This part holds down and returns the stripper plate of a press tool. Take the lower pocket floor as datum, with the axis square to it.

- Seats: flat floors at 0 and, unloaded, at 64 mm along the axis. The part must stand on them square within 2°.
- Guides, both on the axis: a 16 mm pocket outside and an 8 mm rod inside. Either may be absent, so play on the diameter may not pass 0.7 mm at each.
- Rate: 41.2 N/mm within 10%, up to 16 mm of compression, which gives 659 N.
- Reserve: at least 3 mm more travel before it goes solid.
- Duty: a million strokes between 3 and 11 mm; fewer at 16 mm.
- Surroundings: press oil and damp storage. Allow 0.08 mm on every surface for rust protection.
- Quantity: 50,000 a year.

The guides leave a narrow ring, and the stroke leaves little height for steel. Rectangular wire suits both: 3.4 mm wide to fill the ring, but only 2.6 mm tall. It is spring steel, coiled from hardened wire.

The 15.4 mm outside and 8.6 mm bore leave 0.44 mm of play at each guide once protected. On the 12 mm mean diameter, 14 active coils give 0.212 × 79,300 × 3.4 × 2.6³ / (14 × 12³) = 41.5 N/mm. Their 4.30 mm pitch leaves about 21 mm of travel, 5 mm beyond the stroke.

One more turn at each end is closed by winding its first 0.75 turn finer. Each end is then ground until its tip is 0.6 mm thick, which gives a flat face through about 300° to stand on. Face rims are rounded to 0.5 mm, and the edge where each tip meets its ground face to 0.25 mm, so that they don't scrape the pocket. Fatigue life is still to be tested.

The part in FreeCAD (millimetres):

```python
"""Spring. One wire, coiled about z, with its ground faces at 0 and length."""

import math

import FreeCAD as App
import Part
from FreeCAD import Vector

FREE_LENGTH = 64
OUTSIDE_D = 15.4  # ISO 10243 hole 16, less room for coiling scatter, coat and swelling under load
BORE_D = 8.6  # ISO 10243 rod 8, widened for coiling scatter and coat
WIRE_T = 2.6  # along the axis, as keystone wire lies once coiled; gives 41.5 N/mm and a coated solid height of 43
WIRE_CORNER_R = 1
TURNS = 16
END_TURNS = 0.75  # wound at a finer pitch, which closes the end
TIP_T = 0.6  # what grinding leaves of each tip
TIP_GAP = 0.02  # each tip bears on the next coil, and is drawn just clear of it
TIP_R = 0.25  # edge of each tip, rounded by peening and coat
EDGE_R = 0.5  # rims of the ground faces, likewise
EDGE_RUN_OUT = 0.02  # the rims' rounding ends just outside the wire
WIRE_W = (OUTSIDE_D - BORE_D) / 2
COIL_R = (OUTSIDE_D + BORE_D) / 4
START_Z = TIP_T - WIRE_T / 2  # the middle of the wire at the first tip
CLOSED_RISE = WIRE_T + TIP_GAP  # over the first and the last full turn
ACTIVE_TURNS = TURNS - 2


def winding(length):
    """Turns and pitch of closed end, open coils and closed end, for a length over the ground faces."""
    pitch = (length - 2 * (START_Z + CLOSED_RISE)) / ACTIVE_TURNS
    end_pitch = (CLOSED_RISE - (1 - END_TURNS) * pitch) / END_TURNS
    return [(END_TURNS, end_pitch), (TURNS - 2 * END_TURNS, pitch), (END_TURNS, end_pitch)]


def rounded_rectangle(width, height, r, z):
    """Wire in the XZ plane, centred at COIL_R and z."""
    x0, x1 = COIL_R - width / 2, COIL_R + width / 2
    z0, z1 = z - height / 2, z + height / 2
    m = r * (1 - math.sqrt(0.5))  # from the sides to the middle of a corner arc

    def line(a, b):
        return Part.LineSegment(Vector(a[0], 0, a[1]), Vector(b[0], 0, b[1])).toShape()

    def arc(a, b, c):
        return Part.Arc(Vector(a[0], 0, a[1]), Vector(b[0], 0, b[1]), Vector(c[0], 0, c[1])).toShape()

    return Part.Wire([
        line((x0 + r, z0), (x1 - r, z0)),
        arc((x1 - r, z0), (x1 - m, z0 + m), (x1, z0 + r)),
        line((x1, z0 + r), (x1, z1 - r)),
        arc((x1, z1 - r), (x1 - m, z1 - m), (x1 - r, z1)),
        line((x1 - r, z1), (x0 + r, z1)),
        arc((x0 + r, z1), (x0 + m, z1 - m), (x0, z1 - r)),
        line((x0, z1 - r), (x0, z0 + r)),
        arc((x0, z0 + r), (x0 + m, z0 + m), (x0 + r, z0)),
    ])


length = FREE_LENGTH

# Closed end, open coils, closed end
coils = []
start = App.Placement(Vector(0, 0, START_Z), App.Rotation())
for turns, pitch in winding(length):
    centre_line = Part.Wire(Part.makeHelix(pitch, turns * pitch, COIL_R).Edges)
    sweep = Part.BRepOffsetAPI.MakePipeShell(centre_line)
    sweep.setBiNormalMode(Vector(0, 0, 1))
    sweep.add(rounded_rectangle(WIRE_W, WIRE_T, WIRE_CORNER_R, 0))
    sweep.build()
    sweep.makeSolid()
    coils.append(sweep.shape().transformed(start.toMatrix()))
    start = start * App.Placement(Vector(0, 0, turns * pitch), App.Rotation(Vector(0, 0, 1), turns * 360))
spring = coils[0].fuse(coils[1]).fuse(coils[2])

# Ground bearing faces with rounded rims
envelope = Part.Face(rounded_rectangle(WIRE_W + 2 * EDGE_RUN_OUT, length, EDGE_R, length / 2))
spring = spring.common(envelope.revolve(Vector(0, 0, 0), Vector(0, 0, 1), 360))

# Rounded tips
tips = [
    e for e in spring.Edges
    if isinstance(e.Curve, Part.Line)
    and abs(e.CenterOfMass.y) < 0.01
    and min(abs(e.CenterOfMass.z), abs(e.CenterOfMass.z - length)) < 0.01
]
spring = spring.makeFillet(TIP_R, tips)

result = spring
Part.show(result)
```
